The glass side panes of a clean bench, 5 mm thick and 3.8 kg each, need a holder for their lower edge on the stainless worktop, one at each side, so 600 a year. Measured from the worktop's front edge, side edge and top face, the pane stands centred 8 mm in from the side with its lower edge 4.5 mm up, bedded in silicone, and the holder runs from 40 mm behind the front edge to the rear wall at 600 mm; the worktop is flat only from 2.4 mm inside its side edge, and has M3 threads under the pane's middle line at 90 and 550 mm. At the rear wall the holder of the pane's back edge begins 15.75 mm up, and everything here is wiped with 70% ethanol.

The pane needs support below and on both faces along its whole lower edge, which makes the part a U-channel. One constant section over 560 mm suits extrusion: 6063-T6 aluminium, sawn to length, drilled and anodised, which leaves no paint for ethanol to attack.

The groove is 8 mm wide for 5 mm glass, so 1.5 mm of silicone fits on each side and the glass never touches metal. With 1.5 mm walls the channel is 11 mm wide. Centred 8 mm from the worktop's side edge, it ends 2.5 mm from that edge, just on the flat.

The floor is 3 mm thick. That leaves 1.5 mm of silicone under the glass, and is deep enough to sink the heads of two M3 screws, 460 mm apart, so that nothing hard stands up under the pane. The 15 mm height holds 10.5 mm of glass and stays 0.75 mm below the holder at the rear.

CAD program (OpenSCAD, mm):

```openscad
// Sill channel. The origin is at mid-length on its underside: on the worktop's
// top face, 320 mm behind the front edge and 8 mm in from the side edge.

$fn = 96;

WALL_Y = 600;
PANE_Y = 40;
CHANNEL_W = 11;
CHANNEL_H = 15;
CHANNEL_FLOOR = 3;
GROOVE_W = 8;
SILL_L = WALL_Y - PANE_Y;
CHANNEL_SCREW_IN = 50;
CLEAR = 3.4;  // M3
SINK = 6.8;
eps = 0.01;

module u_section(outside, inside, foot, floor) {
    polygon([
        [outside / 2, foot],
        [outside / 2, CHANNEL_H],
        [inside / 2, CHANNEL_H],
        [inside / 2, floor],
        [-inside / 2, floor],
        [-inside / 2, CHANNEL_H],
        [-outside / 2, CHANNEL_H],
        [-outside / 2, foot]
    ]);
}

// 90 degree countersink with its mouth on the channel floor
module screw_hole() {
    sink_depth = (SINK - CLEAR) / 2;
    translate([0, 0, -eps])
        cylinder(d = CLEAR, h = CHANNEL_FLOOR + eps);
    translate([0, 0, CHANNEL_FLOOR - sink_depth])
        cylinder(r1 = CLEAR / 2, r2 = SINK / 2 + eps, h = sink_depth + eps);
}

module channel(length) {
    difference() {
        rotate([90, 0, 0])
            linear_extrude(height = length, center = true)
                u_section(CHANNEL_W, GROOVE_W, 0, CHANNEL_FLOOR);
        for (s = [-1, 1])
            translate([0, s * (length / 2 - CHANNEL_SCREW_IN), 0])
                screw_hole();
    }
}

channel(SILL_L);
```
